Each cabinet stands on four of these, so we need 240 a year, all alike.

The foot goes under the end of a level rail. Take the rail's outer shoulder, where it meets the cabinet's side, and its rear face as datum; the tenon beyond the shoulder is not counted. Two 6 mm dowels come down from the rail 22.5 and 72.5 mm from the shoulder, 11 mm in from the rear face, and enter the foot by 15 mm. At the front, the rail is 22 mm thick with a plinth 15 mm thick before it, and the foot should carry both. At the back, the rail is 30 mm thick with a glued block before it.

The loaded cabinet weighs about 282 kg. On an uneven floor two feet may carry it all, about 1,380 N each. Floors are mopped wet, and the rails should stay at least 20 mm clear of them.

One block fits both places if it is as deep as the front rail and plinth together: 22 + 15 = 37 mm. At the back the same depth covers the 30 mm rail and reaches 7 mm under the block before it, which adds some glue area.

The foot is 95 mm long, which puts both dowels 22.5 mm from its ends. Under 1,380 N the pressure is 1,380 / (95 x 37) = 0.39 N/mm², very little for teak even across the grain. Teak also stands repeated wetting.

A height of 28 mm keeps the rails clear of the mop and leaves 12 mm of wood below the 16 mm dowel holes. With no moulding and no left or right hand, the feet are simply sawn from planed stock and bored in one jig.

CAD program (FreeCAD, mm):

```python
"""Foot, as it stands: x = 0 is the middle of its length, 47.5 mm in from the rail's shoulder,
y = 0 the rail's rear face, and z = 0 the floor."""

import FreeCAD as App
import Part
from FreeCAD import Vector

FOOT_W, FOOT_D, FOOT_H = 95, 37, 28
DOWEL_D = 6
DOWEL_L = 30
DOWEL_IN = 11
FOOT_DOWELS = 50
DOWEL_HOLE = DOWEL_L / 2 + 1

foot = Part.makeBox(FOOT_W, FOOT_D, FOOT_H, Vector(-FOOT_W / 2, 0, 0))
holes = [
    Part.makeCylinder(DOWEL_D / 2, DOWEL_HOLE, Vector(x, DOWEL_IN, FOOT_H), Vector(0, 0, -1))
    for x in (-FOOT_DOWELS / 2, FOOT_DOWELS / 2)
]

result = foot.cut(holes)
Part.show(result)
```
